So that a robot's base can find its zero, a 4 x 1 mm magnet on the turntable must pass over a fixed Hall switch with a gap of about 3 mm. The carrier for that magnet fastens to a flat on the turntable's edge, 43 mm from the turning axis and centred 30.5 mm to one side, where two M2.5 threads lie 2.5 and 7.5 mm above the underside of the 12 mm thick table. The flat runs from 25.5 to 36 mm to that side; inward of it the table's edge is round, at 50 mm radius. Below that underside, a fixed ring of 49 mm radius starts after 1 mm, and the switch's upper face, between 49 and 56 mm radius, is 12 mm down. Apart from the magnet's pull there is no load. Thirty are needed each year, for damp air.

The piece has to hang past a fixed ring without touching it, and stay non-magnetic so that the switch sees only the magnet. A small milled block of 6061-T6 does both.

It hangs 9 mm below the table, which leaves 3 mm to the switch. At 10 mm wide, its nearest inner corner is at √(43² + 25.5²) = 50 mm radius and clears the ring by 1 mm. That corner also lies right at the flat's inner end, so a wider block would ride on the table's round edge and not seat.

The 6 mm thickness puts the magnet at 55 mm radius, over the outer part of the switch, and leaves about 1 mm of wall round the pocket. That pocket is 4.1 mm across and 1 mm deep, so the glued magnet lies flush.

The upper part rises 10 mm up the table's edge and takes two screws, which keep the vane from turning and shifting the zero.

The part in FreeCAD (millimetres):

```python
"""Home vane. Hangs from the turntable's edge: x outward, z up from the turntable's underside."""

import FreeCAD as App
import Part
from FreeCAD import Vector

CLEAR = {2: 2.4, 2.5: 2.9, 3: 3.4, 4: 4.5, 5: 5.5, 6: 6.6, 8: 9}
MAGNET = (4, 1)
VANE_T = 6
VANE_W = 10
VANE_DROP = 9
VANE_TOP = 10
VANE_SCREWS = (2.5, 7.5)


def face(x, y, z, normal):
    """A place on a face, for holes that go in against its normal."""
    return App.Placement(Vector(x, y, z), App.Rotation(Vector(0, 0, 1), Vector(*normal)))


def drilled(place, d, depth):
    hole = Part.makeCylinder(d / 2, depth, Vector(0, 0, -depth))
    return hole.transformed(place.toMatrix())


vane = Part.makeBox(VANE_T, VANE_W, VANE_DROP + VANE_TOP, Vector(0, -VANE_W / 2, -VANE_DROP))
for z in VANE_SCREWS:
    vane = vane.cut(drilled(face(VANE_T, 0, z, (1, 0, 0)), CLEAR[2.5], VANE_T))
vane = vane.cut(drilled(face(VANE_T / 2, 0, -VANE_DROP, (0, 0, -1)), MAGNET[0] + 0.1, MAGNET[1]))

result = vane
Part.show(result)
```
